This outer cover joins the round base of an indoor robot to its square upper body. Heights are from the floor, and the vertical axis is common to all. Below it lies a light ring, 541 mm across, whose top is at 358.6 mm. Through it rises a body 366 mm square with 16 mm corners, whose lower edge is at 430 mm and whose front carries a control panel from 474 mm up. A sponge strip 3 mm thick, stuck to the cover's edge, must be squeezed to 2 mm against that body to keep disinfectant out. Brackets inside can hold the cover at 55 and 125 degrees to either side of the front, 416 mm high, where its skin should lie about 246 mm from the axis. It bears only its own weight and knocks. The yearly need is 300.

Three hundred covers over half a metre wide suit vacuum forming in a hollow tool, from ABS with a 3 mm wall. The form narrows all the way up, so it leaves the tool without undercuts.

The rim is 542 mm across at 359 mm, just clear of the light ring. From there the section blends along a smooth curve into a 374 mm square with 20 mm corners at 470 mm. The router opens it to 370 mm square, which leaves the 2 mm gap that the squeezed sponge needs, and trims the top edge to 2 mm. At the front the edge drops to a ledge at 437 mm. Four 16 mm holes, drilled in a jig square to the skin, take the screw bosses.

The model, in FreeCAD:

```python
"""Shoulder."""

import math

import FreeCAD as App
import Part
from FreeCAD import Vector

WALL = 3
RIM_R = 271  # lower rim
WAIST_Z = 295  # foot of the shell that carries the light ring
BAND_H = 50  # from there up to the light ring
LIGHT_H = 14
BOSS_D = 16
SHOULDER_Z, SHOULDER_TOP = WAIST_Z + BAND_H + LIGHT_H, 470
SHOULDER_HALF, SHOULDER_CORNER = 187, 20
FLARE = (0, 0.25, 0.92, 1)  # share of the square in the section, from the rim up, as a cubic's control values
LEDGE_Z, LEDGE_HALF, LEDGE_R, LEDGE_BACK = 437, 146, 14, 170
SHOULDER_OPEN_HALF, SHOULDER_OPEN_R = 185, 18
SHOULDER_SCREW_ANGLES, SHOULDER_SCREW_Z = (55, 125, -125, -55), 416


def polar(r, angle):
    return r * math.cos(math.radians(angle)), r * math.sin(math.radians(angle))


def outline(points, placement):
    """A face through points; a third number rounds that corner."""
    corners = [Vector(p[0], p[1], 0) for p in points]
    stops = []
    for i, p in enumerate(points):
        corner = corners[i]
        if len(p) > 2 and p[2] > 0:
            back = (corners[i - 1] - corner).normalize()
            ahead = (corners[(i + 1) % len(corners)] - corner).normalize()
            half_angle = back.getAngle(ahead) / 2
            reach = p[2] / math.tan(half_angle)
            middle = corner + (back + ahead).normalize() * (p[2] / math.sin(half_angle) - p[2])
            stops.append((corner + back * reach, middle, corner + ahead * reach))
        else:
            stops.append((corner,))
    edges = []
    for i, stop in enumerate(stops):
        edges.append(Part.LineSegment(stops[i - 1][-1], stop[0]).toShape())
        if len(stop) == 3:
            edges.append(Part.Arc(*stop).toShape())
    face = Part.Face(Part.Wire(edges))
    face.Placement = placement
    return face


def radial(angle, r, z, rise=0):
    """A placement at r from the robot's axis whose z points outward, raised by rise; its y is up."""
    out, up = math.cos(math.radians(rise)), math.sin(math.radians(rise))
    x_dir = Vector(*polar(1, angle + 90), 0)
    z_dir = Vector(*polar(out, angle), up)
    return App.Placement(Vector(*polar(r, angle), z), App.Rotation(x_dir, z_dir.cross(x_dir), z_dir, "ZXY"))


def shoulder_point(angle, z):
    """The shoulder's skin: at each height a blend of the round rim and the rounded square at the top."""
    t = (z - SHOULDER_Z) / (SHOULDER_TOP - SHOULDER_Z)
    share = sum(math.comb(3, k) * t**k * (1 - t) ** (3 - k) * value for k, value in enumerate(FLARE))
    a, centre = math.radians(abs((angle + 45) % 90 - 45)), SHOULDER_HALF - SHOULDER_CORNER
    along = centre * (math.cos(a) + math.sin(a))
    square = SHOULDER_HALF / math.cos(a) if SHOULDER_HALF * math.tan(a) <= centre else along + math.sqrt(along**2 - 2 * centre**2 + SHOULDER_CORNER**2)
    return Vector(*polar(RIM_R + (square - RIM_R) * share, angle), z)


def on_shoulder(angle, z):
    """The point on the skin, the direction round it and the outward normal."""
    step = 0.01
    round_it = shoulder_point(angle + step, z) - shoulder_point(angle - step, z)
    normal = round_it.cross(shoulder_point(angle, z + step) - shoulder_point(angle, z - step))
    return shoulder_point(angle, z), round_it.normalize(), normal.normalize()


SHOULDER_BOSSES = [on_shoulder(angle, SHOULDER_SCREW_Z) for angle in SHOULDER_SCREW_ANGLES]


def ledge_notch(inset=0):
    half, rise = LEDGE_HALF + inset, SHOULDER_TOP - LEDGE_Z + 15
    splay = rise * math.tan(math.radians(10))
    return outline([(-half - splay, rise), (-half, 0, LEDGE_R + inset), (half, 0, LEDGE_R + inset), (half + splay, rise)], radial(0, LEDGE_BACK - inset, LEDGE_Z - inset, 5))


def shoulder_form(inset=0):
    """The flare from round to square, carried past both rims, with the ledge under the control panel."""
    side = math.degrees(math.atan(1 - SHOULDER_CORNER / SHOULDER_HALF))
    sections = []
    for k in range(7):
        z = SHOULDER_Z - 6 + k * (SHOULDER_TOP - SHOULDER_Z + 12) / 6
        edges = []
        for quarter in (0, 90, 180, 270):
            for start, end, steps in ((quarter - side, quarter + side, 10), (quarter + side, quarter + 90 - side, 4)):
                spots = [on_shoulder(start + (end - start) * i / steps, z) for i in range(steps + 1)]
                points = [point - Vector(normal.x, normal.y, 0) * (inset / (1 - normal.z**2)) for point, _, normal in spots]
                curve = Part.BSplineCurve()
                curve.interpolate(Points=points, InitialTangent=spots[0][1], FinalTangent=spots[-1][1])
                edges.append(curve.toShape())
        sections.append(Part.Wire(edges))
    form = Part.makeLoft(sections, True, False, False, 8)
    return form.cut(ledge_notch(inset).extrude(Vector(RIM_R, 0, 0)))


shoulder = shoulder_form().common(
    Part.makeBox(3 * RIM_R, 3 * RIM_R, SHOULDER_TOP - SHOULDER_Z, Vector(-1.5 * RIM_R, -1.5 * RIM_R, SHOULDER_Z))
)
shoulder = shoulder.cut(shoulder_form(WALL))

opening = Part.makeBox(
    2 * SHOULDER_OPEN_HALF, 2 * SHOULDER_OPEN_HALF, BAND_H,
    Vector(-SHOULDER_OPEN_HALF, -SHOULDER_OPEN_HALF, LEDGE_Z - 2 * WALL),
)
opening = opening.makeFillet(SHOULDER_OPEN_R, [e for e in opening.Edges if e.BoundBox.ZLength > BAND_H / 2])
shoulder = shoulder.cut(opening)

for point, _, normal in SHOULDER_BOSSES:
    shoulder = shoulder.cut(Part.makeCylinder(BOSS_D / 2, 4 * WALL, point - normal * (2 * WALL), normal))

result = shoulder
Part.show(result)
```
